Owners want to bolt their own action camera above the quadcopter's nose and tip it by hand. You design the foot that it hinges on.

Datum: upper face of the top plate, nose toward -y. The hinge axis runs across at y -72, 11 mm up. The camera brings two fingers, 3 mm thick with ends rounded to 7.5 mm radius, centred 3.05 mm each side of the middle. They take an M5 × 20 bolt and a plain M5 nut, 8 mm across flats, and only one key should be needed. M3 screws with 7 mm flanges hold the foot to the plate at (±17.8, -79.5) and (±10, -45). A rubber pad begins at y -36.

The camera weighs 140 g, with its centre 34 mm from the hinge. Held level, its cooling fins begin 7.6 mm above the hinge and reach 15 mm ahead of it, their lower front edge rounded to 2.5 mm. At full thrust it pulls with 12 N. It must stay where it is set, from 66° down to 30° up, and give way in a crash rather than snap. We build 2,000 a year and cannot print soft plastic.

Giving way without snapping calls for a soft, tough plastic, so the base is TPU, moulded because printing is out.

Three fingers leave two slots of 3.1 mm for the camera's 3 mm fingers. The bolt squeezes all five together, and friction holds the tilt. Whether it holds 12 N at 34 mm has to be tested. The middle finger is 3 mm thick and the outer ones 6 mm. The outer ones need that depth for a 10 mm seat sunk 2 mm for the bolt head and, opposite, a hexagonal pocket 4 mm deep. The pocket is 7.6 mm across flats, so it grips the 8 mm nut and one key is enough.

The foot is 2.5 mm thick. The camera's round finger ends pass 1 mm above it. At 66° down its fins would cut 0.3 mm into a square front upper edge and stop the camera just short of 65°, so that edge has a 1 mm bevel, which clears them by 0.3 mm. The bevel ends 0.5 mm short of the front screws' flanges. The foot spreads to all four screws and stops at y -40, short of the pad. Behind the hinge the fingers run down in a ramp to y -55, which stiffens them against the camera's pull.

CAD program (FreeCAD, mm):

```python
"""Action camera base. z = 0 lies on the top plate."""

import math
import FreeCAD as App
import Part
from FreeCAD import Vector

PLATE = 3
ARM = 6
BAY = 20
TOP_PLATE = 2
Z_BELLY = 3  # underside of the bottom plate
Z_ARM = Z_BELLY + PLATE
Z_MOTOR = Z_ARM + ARM
Z_DECK = Z_MOTOR + PLATE
Z_ROOF = Z_DECK + BAY
Z_TOP = Z_ROOF + TOP_PLATE
CORNER = 1.6  # corner radius of the foot's outline
M3_CLEAR = 3.2
FRONT_POST = (10, -45)
CHEEK_EAR = (17.8, -79.5)
HINGE, HINGE_R, FINGER, FINGER_SLOT, FINGERS_WIDE, HINGE_BORE = (-72, 48), 7.5, 3, 3.1, 21.2, 5.2
BASE_THICK = 2.5
FRONT_BEVEL = 1  # clears the camera's fins at 66 degrees down
BASE_RAMP_Y = -55
BOLT_SINK = 2
NUT_SINK = 4
BOLT_SEAT, NUT_POCKET = 10, 7.6  # the pocket grips the nut's 8 mm flats
BASE_OUTLINE = [(19, -84.5), (21.5, -82), (21.5, -74.5), (15, -68), (15, -42.5), (12.5, -40), (6.5, -40), (4.5, -50)]
SIDES = (1, -1)


def both(*points):
    """The points and their mirror images."""
    return [(side * x, y) for x, y in points for side in SIDES]


def whole(half):
    """A symmetric outline from its left half."""
    return [*half, *[(-x, y) for x, y in reversed(half)]]


def turned(origin, angle, u, v=0):
    """The point u along and v across a line that leaves origin at angle."""
    c, s = math.cos(math.radians(angle)), math.sin(math.radians(angle))
    return origin[0] + u * c - v * s, origin[1] + u * s + v * c


def prism(points, x, length):
    """A polygon of (y, z) points, extruded from x along the x axis."""
    corners = [Vector(x, *p) for p in points]
    return Part.Face(Part.makePolygon(corners + corners[:1])).extrude(Vector(length, 0, 0))


y, z, half = HINGE[0], HINGE[1] - Z_TOP, FINGERS_WIDE / 2

# the ramp aims at 42 degrees on the knuckle and meets its circle just before that
aim = turned((y, z), 42, HINGE_R)
slope = math.degrees(math.atan2(aim[1] - BASE_THICK, aim[0] - BASE_RAMP_Y))
ramp_end = Vector(-half, *turned((y, z), 2 * (slope - 90) - 42, HINGE_R))
back = Vector(-half, *turned((y, z), 175, HINGE_R))
arc = Part.Arc(ramp_end, Vector(-half, y, z + HINGE_R), back).toShape()
sides = Part.makePolygon([
    back,
    Vector(-half, y - HINGE_R - 1, 0),
    Vector(-half, BASE_RAMP_Y, 0),
    Vector(-half, BASE_RAMP_Y, BASE_THICK),
    ramp_end,
])
base = Part.Face(Part.Wire([arc] + sides.Edges)).extrude(Vector(FINGERS_WIDE, 0, 0))

for px, py in both(((FINGER + FINGER_SLOT) / 2, y)):
    base = base.cut(Part.makeBox(FINGER_SLOT, 6 * HINGE_R, 2 * z, Vector(px - FINGER_SLOT / 2, py - 3 * HINGE_R, 0)))

outline = [Vector(px, py, 0) for px, py in whole(BASE_OUTLINE)]
foot = Part.Face(Part.makePolygon(outline + outline[:1])).extrude(Vector(0, 0, BASE_THICK))
foot = foot.makeFillet(CORNER, [e for e in foot.Edges if e.BoundBox.ZLength > BASE_THICK / 2])
base = base.fuse(foot).removeSplitter()

front, b = BASE_OUTLINE[0][1], FRONT_BEVEL  # cut straight across, so that the sides stay whole under the screws' flanges
wide = BASE_OUTLINE[1][0] + 1
base = base.cut(prism([(front - b, BASE_THICK - 2 * b), (front + 2 * b, BASE_THICK + b), (front - b, BASE_THICK + b)], -wide, 2 * wide))

for px, py in both(CHEEK_EAR, FRONT_POST):
    base = base.cut(Part.makeCylinder(M3_CLEAR / 2, BASE_THICK + 2, Vector(px, py, -1)))

base = base.cut(Part.makeCylinder(HINGE_BORE / 2, FINGERS_WIDE + 2, Vector(-half - 1, y, z), Vector(1, 0, 0)))
base = base.cut(Part.makeCylinder(BOLT_SEAT / 2, BOLT_SINK + 1, Vector(half - BOLT_SINK, y, z), Vector(1, 0, 0)))

nut_r = NUT_POCKET / 2 / math.cos(math.radians(30))
nut = [turned((y, z), 30 + 60 * i, nut_r) for i in range(6)]
base = base.cut(prism(nut, -half - 1, NUT_SINK + 1))  # holds the M5 nut

result = base.removeSplitter()
Part.show(result)
```
